Design the hinged cover of a slide box; users must see the slides through it. Datum: underside of the tub's floor at its rear edge; x forward, z up.

- The tub's rim is 78.4 mm wide at the rear. It falls 7.5° from z 65.5 at the back to a flange ending at x 238, where the cover must seat. The tub's back leans out 0.6°.
- Pivot pins: 7.5 mm diameter at x 14.5, z 48.5, 81.6 mm over their ends, with sloping tops. The shoulders at their roots are 9 mm in diameter and 78.9 mm over their ends. Fitting and removal are by hand.
- Slide tops reach z 81.2 and lean from x -1.2 to x 229. Never touch them.
- It opens to 95°, stops against the tub's back and stays there. A 10 N push at the far edge must not break it.
- A second box's corner feet, 226 x 71 mm overall, centred at x 114.5 and 1.8 mm high, bring 26 N and must not slide.
- Dust, 70% ethanol, -80 to 80 °C. 30,000 a year.

Clear, stiff and slightly springy points to SAN, injection moulded in a polished tool at this volume.

The shell is 2 mm thick with its ceiling at z 84.5, 3.3 mm above an upright slide. The rear wall's inside lies at x -1.5, just behind the last leaning slide. The front wall bows forward as it descends, so it still leaves the core.

A skirt laps the rim by 6 mm at the sides and front, with 0.3 mm of play a side at the rear and more towards the front. The rear wall, whose lower edge is set by the open stop, hangs only 0.8 mm below the rim and 1 mm behind it, so dust is kept out least well there. The skirt's step is relieved 0.3 mm at the rear, so the front seats first. Arches of 23.3 mm radius clear the tub's rear corners, 22.9 mm from the axis.

Two ears carry 7.8 mm holes, formed by side pins, and spring over the pivots. The pins' shoulders centre them, with 0.2 mm of play a side. The rear wall's lower edge is cut to lie flat on the tub's back at 95°. That stop has a lever of only about 18 mm against 226 mm, so the ears are 2.5 mm thick.

Four L-shaped lugs, 229 x 74 mm overall, enclose the upper box's feet close to the side walls.

The part in FreeCAD (millimetres):

```python
"""Lid."""

import FreeCAD as App
import Part
from FreeCAD import Vector
from math import radians, sqrt, tan

WALL = 2
DRAFT = 0.6
TAPER = tan(radians(DRAFT))
EDGE_R, INNER_R = 0.8, 0.5
PLAY = 0.3  # a side at the skirt and the feet, on the diameter at the pins
PAD_DRAFT = 3  # on the lugs, the ejectors' marks, the sprue's stub and its pip
LENGTH, WIDTH = 230, 77  # at the floor
RIM_Z, RIM_SLOPE = 65.5, 7.5  # the rim falls from the rear wall to the flange
FLANGE_X = 238
PIVOT_X, PIVOT_Z = 14.5, 48.5
PIN_D = 7.5
TOP_Z = 86.5
TOP_REAR = -3.5
TOP_WIDTH, TOP_R = 77.5, 1.5
BOW_R, BOW_X, BOW_Z = 200, 238.8, 30  # the front wall's arc and its foremost point
SKIRT_DEPTH, STEP_R = 6, 1.2
STEP_RELIEF = 0.3  # the step clears the rim by so much at the rear, so that the lid seats on the flange
OPEN = 95  # the rear wall's whole edge lies flat on the back of the base at this angle
ROOT_R = 2.6  # where that edge runs into the ears, which bend there as they snap on
ARCH_R = 23.3  # room for the base's rear corners as the lid swings
EAR_TIP, EAR_END, EAR_R = (10.5, 37), 48, 9
EAR_STEP = 0.5  # the ears are thicker than the skirt, for the load of the open stop
HOLE_D = PIN_D + PLAY
LUG_X, LUG_SPAN, LUG_LEG, LUG_W, LUG_H = 114.5, (229, 74), 9.5, 1.2, 1.2
LID_GATE_X, LID_GATE_D, SLUG_D, SLUG_H = 120, 7.5, 2, 0.5
EJECTOR, EJECTOR_SPAN, EJECTOR_DEPTH = (9, 5), (218, 66), 0.2
SKIRT_IN = WIDTH / 2 + RIM_Z * TAPER + PLAY  # half the width inside the skirt, at the rim's rear end
BLANK_H = 100  # drafted blanks are drawn so high and cut to shape


def drafted_box(length, width, height, angle):
    """A box centred on z = 0, with its four sides leaning inward from there."""
    x, y, lean = length / 2, width / 2, height * tan(radians(angle))
    box = Part.makeWedge(-x, 0, -y, lean - y, lean - x, x, height, y, y - lean, x - lean)
    return box.rotated(Vector(0, 0, 0), Vector(1, 0, 0), 90)


def drafted_blank(length, width, z):
    """A drafted blank that has the given length and width at the height z."""
    return drafted_box(length + 2 * z * TAPER, width + 2 * z * TAPER, BLANK_H, DRAFT)


def prism(*points):
    """A side view with these corners, extruded across the whole lid."""
    outline = Part.makePolygon([Vector(x, -WIDTH, z) for x, z in points + points[:1]])
    return Part.Face(outline).extrude(Vector(0, 2 * WIDTH, 0))


def rim(x, above=0):
    """The point of the base's sloping rim at x, or one so far above it."""
    return x, RIM_Z - x * tan(radians(RIM_SLOPE)) + above


def under_rim(above=0, relief=0):
    """All that lies under the rim, or under a line above it; a relief raises the line's rear end about the flange."""
    rear, front = (rim(x, above + relief * (1 - x / FLANGE_X)) for x in (-LENGTH / 4, LENGTH * 5 / 4))
    return prism((rear[0], -BLANK_H), (front[0], -BLANK_H), front, rear)


def corner_ribs(length, width, height):
    """Four L-shaped ribs on z = 0, as lugs or feet."""
    corner = Vector(-length / 2, -width / 2, 0)
    leg_x = drafted_box(LUG_LEG, LUG_W, height, PAD_DRAFT).translated(corner + Vector(LUG_LEG / 2, LUG_W / 2, 0))
    leg_y = drafted_box(LUG_W, LUG_LEG, height, PAD_DRAFT).translated(corner + Vector(LUG_W / 2, LUG_LEG / 2, 0))
    # The draft runs round the inner corner as a cone
    inner = corner + Vector(LUG_W, LUG_W, 0)
    lean = height * tan(radians(PAD_DRAFT))
    profile = Part.makePolygon([
        inner,
        inner + Vector(-LUG_W / 2, 0, 0),
        inner + Vector(-LUG_W / 2, 0, height),
        inner + Vector(-lean, 0, height),
        inner,
    ])
    root = Part.Face(profile).revolve(inner, Vector(0, 0, 1), 90)
    rib = leg_x.multiFuse([leg_y, root]).removeSplitter()
    ribs = [rib, rib.mirror(Vector(0, 0, 0), Vector(1, 0, 0))]
    ribs += [rib.mirror(Vector(0, 0, 0), Vector(0, 1, 0)) for rib in ribs]
    return Part.makeCompound(ribs)


def hood(inset):
    """The outside of the lid above its skirt, or with an inset the room in it."""
    top, rear, radius = TOP_Z - inset, TOP_REAR + inset, BOW_R - inset
    low = BOW_Z + 2

    def bow(z):
        return Vector(BOW_X - BOW_R + sqrt(radius**2 - (z - BOW_Z) ** 2), -WIDTH, z)

    back = Part.makePolygon([
        bow(top),
        Vector(rear, -WIDTH, top),
        Vector(rear - (top - low) * TAPER, -WIDTH, low),
        bow(low),
    ])
    front = Part.Arc(bow(low), bow((low + top) / 2), bow(top)).toShape()
    body = Part.Face(Part.Wire(back.Edges + [front])).extrude(Vector(0, 2 * WIDTH, 0))
    body = body.common(drafted_blank(3 * LENGTH, TOP_WIDTH - 2 * inset, top))
    edges = [edge for edge in body.Edges if edge.BoundBox.ZMax > low + 1]
    return body.makeFillet(INNER_R if inset else TOP_R, edges)


def faces_up(face):
    """Whether a face looks upward at its middle."""
    u0, u1, v0, v1 = face.ParameterRange
    return face.normalAt((u0 + u1) / 2, (v0 + v1) / 2).z > 0.5


def collar(outset):
    """The room inside the skirt, which is open at the rear, or with an outset the skirt's outside."""
    body = drafted_blank(2 * (FLANGE_X + outset) + PLAY, 2 * (SKIRT_IN + outset), RIM_Z)
    corners = [edge for edge in body.Edges if abs(edge.CenterOfMass.z - BLANK_H / 2) < 1]
    body = body.makeFillet(EDGE_R + outset, corners)
    arch = Part.makeCylinder(ARCH_R + outset, 2 * WIDTH, Vector(PIVOT_X, -WIDTH, PIVOT_Z), Vector(0, 1, 0))
    body = body.common(under_rim(outset, STEP_RELIEF).fuse(arch))
    step = [face for face in body.Faces if faces_up(face)]
    outline = [edge for edge in body.Edges if sum(edge.isSame(other) for face in step for other in face.Edges) == 1]
    return body.makeFillet(STEP_R if outset else INNER_R, outline)


def under_skirt():
    """All that lies under the lid's lower edge and its ears."""
    ear = prism(rim(TOP_REAR, -SKIRT_DEPTH), EAR_TIP, rim(EAR_END, -SKIRT_DEPTH))
    ear = ear.makeFillet(EAR_R, [edge for edge in ear.Edges if edge.CenterOfMass.z < EAR_TIP[1] + 1])
    return under_rim(-SKIRT_DEPTH).cut(ear)


def before_rear(inset):
    """All that lies before the outside of the lid's rear wall, or with an inset before its inside."""
    low, high = ((TOP_REAR + inset - (TOP_Z - inset - z) * TAPER, z) for z in (-BLANK_H, BLANK_H))
    return prism(low, (LENGTH * 5 / 4, -BLANK_H), (LENGTH * 5 / 4, BLANK_H), high)


def rear_opening():
    """The opening between the ears. Its top is the open stop: the back of the base, turned with the lid to where it is shut."""
    stop = PIVOT_X + PIVOT_Z * TAPER
    opening = Part.makeBox(BLANK_H, 2 * WIDTH, ARCH_R, Vector(-BLANK_H, -WIDTH, stop - ARCH_R))
    opening.Placement = App.Placement(
        Vector(PIVOT_X, 0, PIVOT_Z), App.Rotation(Vector(0, 1, 0), OPEN - 90 - DRAFT)
    )
    opening = opening.common(drafted_blank(3 * LENGTH, 2 * SKIRT_IN, RIM_Z))
    roots = [edge for edge in opening.Edges if abs(edge.CenterOfMass.y) > 1 and edge.CenterOfMass.z > RIM_Z]
    return opening.makeFillet(ROOT_R, roots)


def skirt_room():
    """The room that the base takes in the lid, and the opening behind it."""
    return collar(0).common(before_rear(WALL)).fuse(rear_opening()).removeSplitter()


ears = collar(WALL + EAR_STEP).common(under_rim(-SKIRT_DEPTH))

# Skirt with its rounded step and arches, ending flush with the rear wall
lid = collar(WALL).fuse(ears).common(before_rear(0))
lid = lid.fuse(hood(0)).removeSplitter()
lid = lid.cut(hood(WALL)).cut(skirt_room())
lid = lid.cut(under_skirt())

# Pivot holes
lid = lid.cut(Part.makeCylinder(HOLE_D / 2, 2 * WIDTH, Vector(PIVOT_X, -WIDTH, PIVOT_Z), Vector(0, 1, 0)))

# Stacking lugs, and the ejectors' marks under them
lid = lid.fuse(corner_ribs(*LUG_SPAN, LUG_H).translated(Vector(LUG_X, 0, TOP_Z)))
mark = drafted_box(*EJECTOR, EJECTOR_DEPTH, PAD_DRAFT)
for x in (-EJECTOR_SPAN[0] / 2, EJECTOR_SPAN[0] / 2):
    for y in (-EJECTOR_SPAN[1] / 2, EJECTOR_SPAN[1] / 2):
        lid = lid.cut(mark.translated(Vector(LUG_X + x, y, TOP_Z - WALL)))

# Stub of the sprue, and the cold-slug pip under it
for z, d, height in ((TOP_Z, LID_GATE_D, LUG_H), (TOP_Z - WALL, SLUG_D, -SLUG_H)):
    end_r = d / 2 - abs(height) * tan(radians(PAD_DRAFT))
    lid = lid.fuse(Part.makeCone(d / 2, end_r, abs(height), Vector(LID_GATE_X, 0, z), Vector(0, 0, height)))

result = lid.removeSplitter()
Part.show(result)
```
